Two uprights carry the robot's camera boom, and this is one of them. Datum is the top of the 44.45 mm square steel bar it stands on, where it is permanently joined.

The boom grips it at two places, normally 753 and 928 mm up. Both slide together by 250 mm up or down, and each grip squeezes it front to back with 15 kN, over a height of 25.4 mm in front and 38 mm behind. With the grips slack, the lower one must be able to rest on a 10 mm pin at 50 mm steps. The travel needs a positive M8 stop at both ends.

The worst load is 340 N fore or aft, 1,090 mm up. Headroom is 1,400 mm. Water must be able to run out at the foot: the bar is hollow, and has a 10 mm hole straight down through it under the middle of the upright. Make it for 50 a year.

At the foot the load bends the mast with 340 × 1.09 = 370 N m. A 44.45 mm square tube with a 1.6 mm wall has a modulus of about 3,640 mm³, so it sees 102 MPa right beside its weld. Welded aluminium of that size would be close to yielding; S235 steel is not. The squeeze runs through the two side walls: 15,000 / (2 × 1.6 × 25.4) = 185 MPa at the front, still below the 235 MPa at which they yield.

The tube is sawn to 1,238 mm and left open at the foot to drain. All holes run front to back. Ten of 10.5 mm, 50 mm apart from 529 to 979 mm, take the rest pin; the extra half millimetre allows for powder coat. Two of 9 mm, at 477 and 1,203 mm, take the stop bolts, which meet the grips at exactly 250 mm of travel.

The part in CadQuery (millimetres):

```python
"""Mast. The origin lies on its axis at soil level, 842.3 mm below the top of the bar it stands on; +x points aft."""

import cadquery as cq

HEAVY_T = 6.35
TUBE_W = 44.45
TUBE_H = 69.85
RAIL, SLEEVE = (TUBE_W, TUBE_H, 2.4), (50.8, 82.55, 2.8)
MAST = (TUBE_W, TUBE_W, 1.6)
SURVEY = 15.875
CLEAR = {3: 3.4, 4: 4.5, 5: 5.5, 6: 6.6, 8: 9, 10: 11, 12: 13, 16: 16.5, 20: 20.5}
FLATS = {4: 7, 5: 8, 6: 10, 8: 13, 10: 16, 12: 18, SURVEY: 23.8, 16: 24, 20: 30}
RAIL_Z = 728
CROSS_Z = RAIL_Z + TUBE_H + 2 * SLEEVE[2] + HEAVY_T
DECK_Z = CROSS_Z + TUBE_H / 2
PIN_D = 10
PIN_HOLE = 10.5
MAST_TOP = 2080
BAR_TOP = DECK_Z - RAIL[2]
CHORD_ZS = (1595, 1770)
LIFT = 250  # each way, between two stop bolts
CLAMP = (92, 38.1)
REST_Z = CHORD_ZS[0] - (CLAMP[1] + PIN_D) / 2
REST_PITCH = 50
STOP_BOLT_ZS = (CHORD_ZS[0] - LIFT - (CLAMP[1] + FLATS[8]) / 2, CHORD_ZS[1] + LIFT + (CLAMP[1] + FLATS[8]) / 2)


def bar(w, h, low, high, radius):
    """Box bar along z with rounded corners."""
    return cq.Workplane("XY", origin=(0, 0, low)).rect(w, h).extrude(high - low).edges("|Z").fillet(radius)


def steel_tube(stock, low, high, across=()):
    """Box tube along z. Holes (z, diameter) run across (x)."""
    w, h, wall = stock
    tube = bar(w, h, low, high, 2 * wall).cut(bar(w - 2 * wall, h - 2 * wall, low, high, wall))
    for d in sorted({d for _, d in across}):
        places = [(0, z) for z, size in across if size == d]
        tube = tube.cut(cq.Workplane("YZ").pushPoints(places).circle(d / 2).extrude(w, both=True))
    return tube


rests = [(REST_Z + z, PIN_HOLE) for z in range(REST_PITCH - LIFT, LIFT + 1, REST_PITCH)]

result = steel_tube(MAST, BAR_TOP, MAST_TOP, across=[(z, CLEAR[8]) for z in STOP_BOLT_ZS] + rests)
```
